This part joins a paste dispenser to a robot wrist and carries its motor, pump and cartridge funnel. Datum: the pump axis (x = y = 0) and the face against the robot (z = 0, up).

- Robot flange ISO 9409-1-50-4-M6, Ø63, axis at y = 78: recess Ø31.5 × 6; four M6 threads, 8 deep, at 45° on Ø50.
- A loose Ø6 m6 pin, 12 long, stands 25 mm from that axis in a hole 6.2 deep. Its position varies ±0.05 mm against the recess. The tool should mount in any of four quarter turns.
- Motor on z = 0: pilot Ø22 × 2, M3 threads on a 31 mm square.
- Pump body from below at z = −10: 43 mm square, spigot Ø21.97 × 2.5, tied to the motor by four M3 screws.
- Funnel from below at z = −10: two M6 threads at x = −27, y = ±10. Its wall starts at x = −33.5.
- Load: 300 N upward at x = −68, y = 0.
- 250 a year.

The plate has to hold three axes true to each other and carry an offset pull. I mill it from 6061-T6 and anodise it. Spigot, outline, motor bore and pin slots are cut in one set-up, so their positions don't depend on re-clamping.

A Ø31.48 × 3 spigot centres the tool. A round pin hole would fix the same radius a second time, and the pin's ±0.05 mm scatter exceeds the spigot's 0.01 mm of play a side. So the four pin seats are radial slots, 6.06 × 6.6: free by 0.3 mm each way along the radius, close across it.

One Ø22 through bore centres motor and pump body on each other. The M6 heads sink 6.5 mm, which leaves 3.5 mm under them.

The lug is weakest across its two screw seats: 300 N × 41 mm over about 225 mm³ is 55 MPa, well under yield. A 35 mm neck, blended at R20, leads to the flange ring.

The model, in OpenSCAD:

```openscad
// Mount plate.

$fn = 96;
eps = 0.01;

FLANGE_Y = 78;
SQUARE = 43;  // section of the pump column
BEVEL = 4;
LEAD_IN = 0.5;
EDGE = 0.3;
CLEAR_M3 = 3.4;  // clearance holes
CLEAR_M6 = 6.6;
PLATE_T = 10;
RING_D = 63;
RING_BORE = 34;
RING_BLEND = 20;
NECK_W = SQUARE - 2 * BEVEL;
BOLT_CIRCLE = 50;  // ISO 9409-1-50-4-M6
PIN_D = 6;
RECESS_D = 31.5;
CENTRING_D = RECESS_D - 0.02;  // centres the tool in the flange's recess
CENTRING_H = 3;
CENTRING_BORE = 27;
CENTRING_WEB = 2;
PIN_SLOT_W = PIN_D + 0.06;  // radial, so that the pin only clocks the tool and leaves the centring to the spigot
PIN_SLOT_L = 6.6;
PIN_DEPTH = 6.3;  // the loose pin is shut in between plate and flange
M6_SEAT_D = 10.5;
M6_SEAT_DEPTH = 6.5;
LUG_W = 33;
LUG_END = 33.5;
LUG_SCREW_X = 27;
LUG_SCREW_PITCH = 20;
PLATE_CORNER_R = 3.5;  // cutter radius at the lug and the neck
MOTOR_PITCH = 31;
PILOT_D = 22;

// Rounds the inner corners only
module fillet_inner(r) {
    offset(r = -r, $fn = 192) offset(delta = r) children();
}

module plate_outline() {
    half = SQUARE / 2;
    corner = SQUARE / 2 - BEVEL;
    lug_root = half + corner - LUG_W / 2;

    fillet_inner(PLATE_CORNER_R)
        polygon([
            [-corner, -half], [corner, -half], [half, -corner], [half, corner],
            [NECK_W / 2, half], [NECK_W / 2, FLANGE_Y],
            [-NECK_W / 2, FLANGE_Y], [-NECK_W / 2, half],
            [-lug_root, LUG_W / 2], [-LUG_END, LUG_W / 2],
            [-LUG_END, -LUG_W / 2], [-lug_root, -LUG_W / 2]
        ]);

    fillet_inner(RING_BLEND) {
        translate([-NECK_W / 2, 0]) square([NECK_W, FLANGE_Y]);
        translate([0, FLANGE_Y]) circle(d = RING_D, $fn = 192);
    }
}

// Spigot with a lead-in at its top
module spigot() {
    r = CENTRING_D / 2;
    rotate_extrude()
        polygon([
            [0, -eps], [r, -eps], [r, CENTRING_H - LEAD_IN],
            [r - LEAD_IN, CENTRING_H], [0, CENTRING_H]
        ]);
}

// Slot along x, open at z = 0, with a chamfered rim
module pin_slot() {
    x = (PIN_SLOT_L - PIN_SLOT_W) / 2;
    r = PIN_SLOT_W / 2;
    hull()
        for (s = [-1, 1])
            translate([s * x, 0, -PIN_DEPTH])
                cylinder(r = r, h = PIN_DEPTH + eps);
    hull()
        for (s = [-1, 1])
            translate([s * x, 0, -EDGE])
                cylinder(r1 = r, r2 = r + EDGE + eps, h = EDGE + eps);
}

// Goes down from a seat that opens at z = 0
module counter_bore_hole(d, seat_d, seat_depth, depth = PLATE_T) {
    translate([0, 0, -depth - eps]) cylinder(d = d, h = depth + 2 * eps);
    translate([0, 0, -seat_depth]) cylinder(d = seat_d, h = seat_depth + eps);
}

module pilot_bore() {
    r = PILOT_D / 2;
    wide = r + LEAD_IN + eps;
    rotate_extrude()
        polygon([
            [0, -PLATE_T - eps], [wide, -PLATE_T - eps], [r, -PLATE_T + LEAD_IN],
            [r, -LEAD_IN], [wide, eps], [0, eps]
        ]);
}

difference() {
    union() {
        translate([0, 0, -PLATE_T])
            linear_extrude(height = PLATE_T) plate_outline();
        translate([0, FLANGE_Y, 0]) spigot();
    }

    // Wrist side: the spigot centres the tool and any of four pin slots clocks it; the screw heads sink into the underside
    translate([0, FLANGE_Y, 0])
        for (a = [0 : 90 : 270])
            rotate([0, 0, a]) translate([BOLT_CIRCLE / 2, 0, 0]) pin_slot();
    translate([0, FLANGE_Y, -PLATE_T]) rotate([180, 0, 0]) {
        counter_bore_hole(CENTRING_BORE, RING_BORE, PLATE_T - CENTRING_WEB, PLATE_T + CENTRING_H);
        for (a = [45 : 90 : 315])
            rotate([0, 0, a]) translate([BOLT_CIRCLE / 2, 0, 0])
                counter_bore_hole(CLEAR_M6, M6_SEAT_D, M6_SEAT_DEPTH);
    }

    // One bore centres the motor above and the pump body below
    pilot_bore();
    for (x = [-1, 1], y = [-1, 1])
        translate([x * MOTOR_PITCH / 2, y * MOTOR_PITCH / 2, -PLATE_T - eps])
            cylinder(d = CLEAR_M3, h = PLATE_T + 2 * eps);

    // Funnel lug
    for (y = [-1, 1])
        translate([-LUG_SCREW_X, y * LUG_SCREW_PITCH / 2, 0])
            counter_bore_hole(CLEAR_M6, M6_SEAT_D, M6_SEAT_DEPTH);
}
```
